Molten paraffin flows by gravity through this pipe from a tank to a dispenser. The dispenser's port faces down; the tank's port, also facing down, is 360 mm further back and 190 mm higher, in the same upright plane. Both have compression fittings for 8 mm tube, which stop the tube 8 mm below the port face and end 22 mm below it. The chassis floor lies 95 mm under the dispenser's port, and under the tank the pipe rises through a 24 mm hole in a shelf. A heating jacket 20 mm across is wound round it, since the wax sets when the station is off. With the tank almost empty only 1,000 Pa drives the flow, which should reach 100 mL a minute. One pipe per station makes 150 a year.

Both ports face down, so the pipe goes down, back and up again in one plane: two bends of 90° and no joint along the way. Stainless 304 tube, 8 × 1 mm, suits the fittings.

The 6 mm bore is set by the small head. With wax of about 5 mPa·s, the 636 mm of pipe takes roughly 170 Pa at 100 mL/min. A 4 mm bore would take 840 Pa and leave almost nothing for the valve.

The level run lies 61.5 mm below the dispenser's port. Its jacket then clears the chassis floor by 23.5 mm. The bends have a radius of 24 mm, three times the diameter. That leaves 29.5 mm of straight tube at the short end, of which the fitting needs 14 mm.

The low run never drains, so the pipe relies on its jacket to melt the wax in it before use.

The model, in CadQuery:

```python
"""Wax pipe, drawn where it sits in the station.

x runs to the right from the station's middle, y from its front face to the rear, z up from the bench.
The middle of the dispenser's port face is at (WAX_X, RISER_Y, DECK_TOP).
"""

import cadquery as cq

TANK_Y = 554
FLOOR = 36.5
UPRIGHT_H = 424
DECK_TOP = 131.5
TANK_H = 135
SPACER_H = 10
TANK_TOP = FLOOR + UPRIGHT_H + SPACER_H
TANK_Z = TANK_TOP - TANK_H
OUTLET_H = 14
WAX_X = 9
RISER_Y = 194
PIPE_D = 8
PIPE_WALL = 1
PIPE_R = 24
PIPE_Z = 70
PIPE_STOP = 8
PIPE_ENDS = (DECK_TOP - PIPE_STOP, TANK_Z - OUTLET_H - PIPE_STOP)
outside = PIPE_D
inside = PIPE_D - 2 * PIPE_WALL
short = 0

path = (
    cq.Workplane("YZ", origin=(WAX_X, 0, 0))
    .moveTo(RISER_Y, PIPE_ENDS[0] - short)
    .lineTo(RISER_Y, PIPE_Z + PIPE_R)
    .tangentArcPoint((PIPE_R, -PIPE_R))
    .lineTo(TANK_Y - PIPE_R, PIPE_Z)
    .tangentArcPoint((PIPE_R, PIPE_R))
    .lineTo(TANK_Y, PIPE_ENDS[1] - short)
)

tube = (
    cq.Workplane("XY", origin=(WAX_X, RISER_Y, PIPE_ENDS[0] - short))
    .circle(outside / 2)
    .circle(inside / 2)
    .sweep(path)
)

result = tube
```
